- The face of a hand remote: it frames the keys and closes the case.
- Datum: centre of the circuit board, on its upper side; y toward the lamp.
- Case: a recess about 43.6 x 113.6 mm at its widest and longest. Its sides bow out by 1 mm, the end by the lamp by 3, the other end by 4; its corners have a radius of 5.8. Its ledge is at height 3.8, its rim at 5.
- Rubber keys, 8 mm across, rise to height 6.9 from a mat whose top is at 3.8. Columns: x = -11.3, 0, 11.3. Rows: y = 39, 25, 11, -3, -17, -28.
- A lamp shines at y = 49.
- Screws of 2.2 mm come up from below through case and board at x = ±14, y = ±48, and must clamp the board too. Their tips reach height 4.3.
- Thumb pressure of about 10 N; handled daily.
- 3,000 a year.

It is a 2 mm ABS plate that rests on the case's ledge, with 0.2 mm of play round its edge. Its top then stands 0.8 mm above the rim, and the upper edge is rounded to 0.9 mm for the hand. The keys rise 1.1 mm above it.

Key holes are 8.4 mm, so the rubber moves freely, and a 9 x 2 mm slot shows the lamp. Four bosses reach down to the board, so the screws that close the case also clamp the board between bosses and case. Their pilots are 4.8 mm deep and leave 1 mm under the visible face.

The mould parts at the underside. The gate sits on the far end, where 0.4 mm is taken off as a flat, so that its stub does not touch the recess.

CAD program (FreeCAD, mm):

```python
"""Remote top. z = 0 is the case's underside; the brief's datum, the board's upper side, lies at z = 10.5."""

import math
import FreeCAD as App
import Part
from FreeCAD import Vector

Z = Vector(0, 0, 1)
DRAFT = 0.7
LEAN = math.tan(math.radians(DRAFT))
GATE_FLAT = 0.4  # taken off a face that fits, so that a gate's stub clears the next piece
TINY, SMALL, MEDIUM, LARGE = 1.8, 2.2, 2.9, 3.5  # thread-forming screws, ISO 7049
PILOT = {TINY: 1.4, SMALL: 1.75, MEDIUM: 2.3, LARGE: 2.8}
BOSS = {TINY: 4.2, SMALL: 4.8, MEDIUM: 6.2, LARGE: 7.2}
REMOTE = (46, 116, 15.5)
REMOTE_BOW = (1, 4, 3)
REMOTE_CORNER = 7
REMOTE_TOP = (14.3, 16.3)
KEY_D = 8
KEYS = [(x, y) for y in (39, 25, 11, -3, -17, -28) for x in (-11.3, 0, 11.3)]
LAMP_Y = 49
REMOTE_BOARD_Z = 9.3
REMOTE_BOARD_T = 1.2
REMOTE_SCREWS = [(x, y) for y in (48, -48) for x in (-14, 14)]


def boss(tip, way, d, length):
    """A drafted boss, d at its tip, that widens along the way to its root."""
    return Part.makeCone(d / 2, d / 2 + length * LEAN, length, tip, way)


def pilot(mouth, way, screw, depth):
    """The cored hole for a thread-forming screw, with a lead-in."""
    r = PILOT[screw] / 2
    lead_in = Part.makeCone(r + 0.3, r, 0.3, mouth, way)
    return lead_in.fuse(Part.makeCylinder(r, depth - 0.3, mouth + way * 0.3, way))


def rounding(one, other, corner, r):
    """Start, middle and end of the arc of radius r that rounds the corner between two bowed sides."""
    p, q = one.Center, other.Center
    along = q - p
    distance = along.Length
    along.normalize()
    across = Vector(-along.y, along.x, 0)
    a = ((one.Radius - r) ** 2 - (other.Radius - r) ** 2 + distance ** 2) / (2 * distance)
    h = math.sqrt((one.Radius - r) ** 2 - a ** 2)
    centre = min((p + along * a + across * s for s in (h, -h)), key=lambda c: (c - corner).Length)
    return [centre + v.normalize() * r for v in (centre - p, corner - centre, centre - q)]


def bowed(z, width, front, back, corner, bow, inset=0):
    """A level outline with bowed sides and ends and round corners."""
    half, front, back, (side, nose, tail) = width / 2 - inset, front + inset, back - inset, bow
    a, b = Vector(half - side, front + nose, z), Vector(half - side, back - tail, z)
    c, d = Vector(side - half, back - tail, z), Vector(side - half, front + nose, z)
    middle = (front + back) / 2
    crowns = [Vector(half, middle, z), Vector(0, back, z), Vector(-half, middle, z), Vector(0, front, z)]
    starts, ends = [a, b, c, d], [b, c, d, a]
    sides = [Part.Circle(*points) for points in zip(starts, crowns, ends)]
    rounds = [rounding(sides[i], sides[(i + 1) % 4], ends[i], corner - inset) for i in range(4)]
    edges = []
    for i in range(4):
        edges.append(Part.Arc(rounds[i - 1][2], crowns[i], rounds[i][0]).toShape())
        edges.append(Part.Arc(*rounds[i]).toShape())
    return Part.Face(Part.Wire(edges))


def remote_outline(z, inset):
    return bowed(z, REMOTE[0], -REMOTE[1] / 2, REMOTE[1] / 2, REMOTE_CORNER, REMOTE_BOW, inset)


def slot(length, width, x, y, z, height):
    """An upright slot with round ends, of the given overall length along x."""
    r = width / 2
    reach = length / 2 - r
    a, b = Vector(x - reach, y - r, z), Vector(x + reach, y - r, z)
    c, d = Vector(x + reach, y + r, z), Vector(x - reach, y + r, z)
    wire = Part.Wire([
        Part.LineSegment(a, b).toShape(),
        Part.Arc(b, Vector(x + length / 2, y, z), c).toShape(),
        Part.LineSegment(c, d).toShape(),
        Part.Arc(d, Vector(x - length / 2, y, z), a).toShape(),
    ])
    return Part.Face(wire).extrude(Z * height)


low, high = REMOTE_TOP
board = REMOTE_BOARD_Z + REMOTE_BOARD_T
inset = 1.4

top = remote_outline(low, inset).extrude(Z * (high - low))
top = top.makeFillet(0.9, [e for e in top.Edges if e.CenterOfMass.z > high - 0.01])
flat_y = REMOTE[1] / 2 - inset - GATE_FLAT
top = top.cut(Part.makeBox(REMOTE[0], 5, high - low + 2, Vector(-REMOTE[0] / 2, flat_y, low - 1)))

top = top.fuse([boss(Vector(x, y, board), Z, BOSS[SMALL], low - board + 0.3) for x, y in REMOTE_SCREWS])
top = top.removeSplitter()
top = top.cut([pilot(Vector(x, y, board), Z, SMALL, 4.8) for x, y in REMOTE_SCREWS])

openings = [Part.makeCylinder(KEY_D / 2 + 0.2, high - low, Vector(x, y, low)) for x, y in KEYS]
openings.append(slot(9, 2, 0, LAMP_Y, low, high - low))
top = top.cut(openings)

result = top
Part.show(result)
```
